In a vibrating bowl, jack housings arrive on an inner lane and must move over to an outer one. This guide pushes them across.

The housings are 16 x 16 mm and 14 high, 3 g each. They travel clockwise on a flat plate that spans radius 142 to 198 mm, from 55 to 0 degrees (angles anticlockwise from a zero line).

What it meets:
- at 55 degrees, a lane whose inner edge is at radius 154.3 mm; the guide must not stand in it;
- at 0 degrees, a lane between an inner fence with its face at 178 mm and an outer fence at 198 mm; no edge may face the oncoming housings there.

It is welded to the plate and shakes with the bowl at 47 Hz. The housings' pins point up and must stay untouched. Quantity: 20 a year.

Each housing has to move outward steadily, without a corner that stops it. A straight fence between the two lanes would meet the outer one at 38 degrees, steep enough to jam a queue. I roll the strip to a 165 mm radius instead, with its round side toward the housings. It then meets them at about 11 degrees at both ends.

It starts at radius 146 mm, 8 mm inside the incoming lane, and ends at 178.2 mm. That is 0.2 mm proud of the next fence, so a housing passes from one face to the other without meeting an end. The lane left there is 19.8 mm wide for a 16 mm housing.

The strip is 12 mm high, so it touches the body below its top and stays clear of the pins. It is 1.5 mm stainless, laser-cut about 156 mm long, rolled, and welded by its lower edge.

The model, in OpenSCAD:

```openscad
// Housing take-off, drawn about the centre of its own arc: its middle lies on +X, its lower edge on z = 0.
// In the bowl that centre lies at x = 16.2, y = -31.5 from the bowl's axis (x along the zero line), and the strip is turned 38 degrees anticlockwise.

$fn = 720;

bowl_t = 1.5;

// an arc of radius r between two points (radius, angle), which leads the parts outward or inward
start = [146, 54];
end = [178.2, 0];
r = 165;
high = 12;

function polar(r, angle) = r * [cos(angle), sin(angle)];

// the angle that a guide's arc spans
function guide_span(start, end, r) =
    2 * asin(norm(polar(end[0], end[1]) - polar(start[0], start[1])) / 2 / r);

// A rolled strip, which pushes the parts outward with its round side.
module guide_fence(start, end, r, high) {
    span = guide_span(start, end, r);
    rotate([0, 0, -span / 2])
        rotate_extrude(angle = span)
            translate([r - bowl_t, 0])
                square([bowl_t, high]);
}

guide_fence(start, end, r, high);
```
